Two of these close the ends of an underbody tool box, so 24,000 a year. Take the front face as Y 0, mid-height as Z 0, and measure X inward from the panel's outer face.

The top and floor sheets have their inner faces at Z ±176.5, the back wall at Y 303.5. All are 1.5 mm mild steel with 1.5 mm inside bends. The door opening starts at X 37 and spans Z ±153. Above and below it the neighbours form a gutter 28 wide and 36 deep, which must continue down this side. A clip-on seal for 1 to 2 mm sheet needs an edge at Y 18.2, centred on X 64.25.

A door stay's bracket sits on the gutter's back, at Y 36, with its foot from X 39 to 79 and Z 82 to 122. Its rope pulls 120 N at X 81, three quarters of it forward. The joints must keep out rain and salt spray.

Nothing in the brief differs between top and bottom except the bracket, and that needs no hole. So I keep the panel symmetrical about mid-height: turned over, one piece serves both ends.

It is 1.5 mm mild steel, laser cut and folded from the lip toward the wall. The wall fits inside top, floor and back, with its corners rounded to 1.5 mm to sit in their bends. The outer edges then take continuous welds that can be ground flush before powder coating.

The front edge has four bends: border, jamb, ledge and lip. They repeat the neighbours' gutter, with 0.5 mm left at each end for fit-up and weld.

The stay is the doubtful load. About 90 N acts 44 mm from the jamb, or 4 N m. A strip only as wide as the 40 mm bracket would reach 265 MPa, over yield. The ledge and the 14.8 mm lip must spread it, and that has to be tested.

The model, in CadQuery:

```python
"""End panel. Lies on its outer face, with the front at y = 0."""

import math
import cadquery as cq

DEPTH = 305
HEIGHT = 356
BORDER_X, BORDER_Z, BEND_R = 37, 25, 1.5
SHEET = 1.5  # 16 gauge
GUTTER_W, GUTTER_D = 28, 36  # rain gutter round the opening
FIT_UP = 0.5  # weld gap at each corner of the gutter
OUTER_R = BEND_R + SHEET
OPEN_H = HEIGHT - 2 * BORDER_Z
CLEAR_H = OPEN_H - 2 * GUTTER_W
BULB_H = 14
BULB_BITE = 0.3
CLIP_BRIDGE = 3
BULB_Y = SHEET - BULB_BITE + BULB_H / 2
LIP_Y = BULB_Y + BULB_H / 2 + CLIP_BRIDGE


def flange(angle, bend, flat, root=None, tip=None):
    """Its angle, the length of its bend, the width of its flat, and the flat's length at root and tip."""
    return angle, bend, flat, root or bend, tip or root or bend


JAMB, LEDGE, LIP = GUTTER_D - 2 * OUTER_R, GUTTER_W - OUTER_R - BEND_R, GUTTER_D - OUTER_R - LIP_Y
STILE = [
    flange(90, HEIGHT - 2 * OUTER_R, BORDER_X - 2 * OUTER_R, tip=OPEN_H + 2 * OUTER_R),
    flange(90, OPEN_H - 2 * FIT_UP, JAMB),
    flange(-90, OPEN_H - 2 * (BEND_R + FIT_UP), LEDGE, tip=CLEAR_H + 2 * (OUTER_R - FIT_UP)),
    flange(-90, CLEAR_H - 2 * FIT_UP, LIP),
]


def turn_x(angle):
    return cq.Location((0, 0, 0), (1, 0, 0), angle)


def fold(body, edge, flanges, t=SHEET, r=BEND_R):
    """Flanges folded one from the other. edge lies in the middle of the sheet, with x along its edge and y outward."""
    for angle, bend, flat, root, tip in flanges:
        centre = math.copysign(r + t / 2, angle)
        bent = (
            cq.Workplane(cq.Plane(edge * turn_x(90)))
            .rect(bend, t)
            .revolve(abs(angle), (0, centre, 0), (math.copysign(1, angle), centre, 0))
        )
        edge = edge * cq.Location((0, 0, centre)) * turn_x(angle) * cq.Location((0, 0, -centre))
        plate = (
            cq.Workplane(cq.Plane(edge))
            .polyline([(-root / 2, 0), (root / 2, 0), (tip / 2, flat), (-tip / 2, flat)])
            .close()
            .extrude(t / 2, both=True)
        )
        body = body.union(bent).union(plate)
        edge = edge * cq.Location((0, flat, 0))
    return body


def end_wall():
    return (
        cq.Workplane("XY", origin=(0, SHEET - DEPTH, 0))
        .box(HEIGHT - 2 * SHEET, DEPTH - OUTER_R - SHEET, SHEET, centered=(True, False, False))
        .edges("|Z")
        .fillet(BEND_R)
    )


result = fold(end_wall(), cq.Location((0, -OUTER_R, SHEET / 2)), STILE)
```
